One wall of a satellite's body lifts off for service. It has notches in its edges so that it clears thrusters and their pipework, and, but for one left open as a vent, a small fixed sandwich panel fills each notch. Design the face sheet of that panel; two are bonded to each core.

- Notch: 300 mm long and 123.1 mm deep, measured from the fixed side wall that closes its open side.
- The panel butts against the side wall. Four M5 screws come through that wall into the edge of the core, at 75 mm pitch.
- On the other three sides the lift-off wall must pass with at least 1.4 mm of clearance.
- Core: aluminium honeycomb, 25.4 mm thick. Finished panel: 27.5 mm at most.
- Load: its own weight at 10 g.
- 16 a year.

Nothing heavy hangs on this panel, so the sheet only has to close the notch and stiffen the core. I use 0.76 mm 6061-T6. With two sheets the panel is 25.4 + 1.52 = 26.9 mm thick, inside the limit.

The outline is a plain rectangle of 297.0 x 121.6 mm. That leaves 1.52 mm on each of the three sides where the wall moves past, and none at the side wall, where the panel seats.

There are no holes. The four screws enter the core's edge between the sheets, so a hole in the face would only weaken the bond. It also makes both faces of every panel the same piece, with no left or right. Laser cutting gives a flat blank without a die.

The part in FreeCAD (millimetres):

```python
"""Edge panel skin, drawn where it lies in the satellite: x and y run from the middle of the body, and the side wall's inner face is at y = IN_Y."""

import FreeCAD as App
import Part
from FreeCAD import Vector

BUS_Y = 870
SKIN, CORE = 0.76, 25.4
WALL = CORE + 2 * SKIN
IN_Y = BUS_Y - WALL
SCREW_PITCH = 75
WALL_SHIM = 1.52
NOTCH_Y = 720
EDGE_PANEL_X = (-11.5 * SCREW_PITCH, -7.5 * SCREW_PITCH)

x0, x1 = EDGE_PANEL_X[0] + WALL_SHIM, EDGE_PANEL_X[1] - WALL_SHIM
y0 = NOTCH_Y + WALL_SHIM

skin = Part.makeBox(x1 - x0, IN_Y - y0, SKIN, Vector(x0, y0, 0))

result = skin
Part.show(result)
```
